A thumb rests on this cap for minutes at a time while it steers a toy aircraft, and must neither slip off nor pull the cap off. The cap goes on by hand, after the controller's case is closed. Datum: the shoulder at the top of the stick's neck, on its axis, z upward along the stick.

- Neck: 5.2 mm diameter. Above the shoulder stands a round plastic peg, 3.6 mm diameter and 2.6 mm long.
- The shoulder lies 16.8 mm above the stick's pivot, and the stick tilts 25 degrees each way about two axes.
- A fixed dome of 19.3 mm outer radius has its centre 4.6 mm below the pivot; the cap must never touch it.
- Height above the shoulder: 10 mm at most.
- 200,000 a year, two to a set.

The peg is round and its size will vary a little, so a round hole would be either loose or too tight. The cap's hole is six-sided, 3.5 mm across its flats. The flats give by 0.1 mm in all on the 3.6 mm peg, and the corners let the air out. The hole is 2.9 mm deep, 0.3 mm more than the peg, so the cap always seats on the shoulder.

The cap is 12 mm wide and 4.8 mm high, moulded in ABS. Its underside starts at the neck's 5.2 mm and widens upward to 2.5 mm above the shoulder. This keeps it more than 1 mm off the dome with both axes at their ends. The mould parts at the widest line, so neither half is undercut. Sixteen dimples 0.35 mm deep give the thumb a hold, and the gate's mark can lie among them.

The part in OpenSCAD (millimetres):

```openscad
// Thumb cap.

$fn = 96;

CRUSH = 0.1;
NECK_D = 5.2;
CAP_PEG_D = 3.6;
CAP_PEG_H = 2.6;
THUMB_D = 12;
THUMB_WAIST = 2.5;
THUMB_H = 4.8;
THUMB_DOTS = [[2.1, 6], [4.2, 10]];  // ring radius, count
THUMB_DOT_R = 1;
THUMB_DOT_DEPTH = 0.35;
eps = 0.01;

crown_r = THUMB_D / 2 - 0.7;
edge_z = THUMB_WAIST + 0.9;
ball = (pow(crown_r, 2) + pow(THUMB_H - edge_z, 2)) / (2 * (THUMB_H - edge_z));

// Counter-clockwise arc of radius r from p up to, but without, q
function arc(p, q, r, n) =
    let (d = q - p,
         l = norm(d),
         c = (p + q) / 2 + [-d.y, d.x] / l * sqrt(r * r - l * l / 4),
         a = atan2(p.y - c.y, p.x - c.x),
         b = atan2(q.y - c.y, q.x - c.x))
    [for (i = [0 : n - 1])
        i == 0 ? p : c + r * [cos(a + (b - a) * i / n), sin(a + (b - a) * i / n)]];

// Cubic from p to q with end slopes u and v over a span h, without q
function cubic(p, q, u, v, h, n) =
    [for (i = [0 : n - 1]) let (t = i / n, s = 1 - t)
        s * s * (1 + 2 * t) * p + t * t * (3 - 2 * t) * q
        + h * t * s * (s * u - t * v)];

function span(v) = abs(v.x) + abs(v.y);

// Smooth curve through three points with the given end directions, without p2
function spline(p0, p1, p2, dir0, dir2, n) =
    let (h0 = norm(p1 - p0),
         h1 = norm(p2 - p1),
         d0 = (p1 - p0) / h0,
         d1 = (p2 - p1) / h1,
         bend = (d1 - d0) / (h0 + h1),
         m0 = dir0 * span(d0 - h0 * bend) / span(dir0),
         m2 = dir2 * span(d1 + h1 * bend) / span(dir2),
         m1 = (3 * (h1 * d0 + h0 * d1) - h1 * m0 - h0 * m2) / (2 * (h0 + h1)))
    concat(cubic(p0, p1, m0, m1, h0, n), cubic(p1, p2, m1, m2, h1, n));

module body() {
    waist = [THUMB_D / 2, THUMB_WAIST];
    edge = [crown_r, edge_z];
    rotate_extrude()
        polygon(concat(
            [[0, THUMB_H], [0, 0]],
            spline([NECK_D / 2, 0], [THUMB_D / 2 - 1.5, 0.9], waist,
                   [1, 0.6], [0.04, 1], 12),
            arc(waist, edge, 1.3, 8),
            arc(edge, [0, THUMB_H], ball, 16)
        ));
}

module peg_socket() {
    translate([0, 0, -eps])
        cylinder(r = (CAP_PEG_D - CRUSH) / 2 / cos(30), h = CAP_PEG_H + 0.3 + eps, $fn = 6);
}

module dots() {
    for (dot = THUMB_DOTS) {
        ring = dot[0];
        count = dot[1];
        z = THUMB_H - ball + sqrt(pow(ball + THUMB_DOT_R - THUMB_DOT_DEPTH, 2) - pow(ring, 2));
        for (i = [0 : count - 1])
            rotate([0, 0, 15 + i * 360 / count])
                translate([ring, 0, z])
                    sphere(r = THUMB_DOT_R, $fn = 48);
    }
}

difference() {
    body();
    peg_socket();
    dots();
}
```
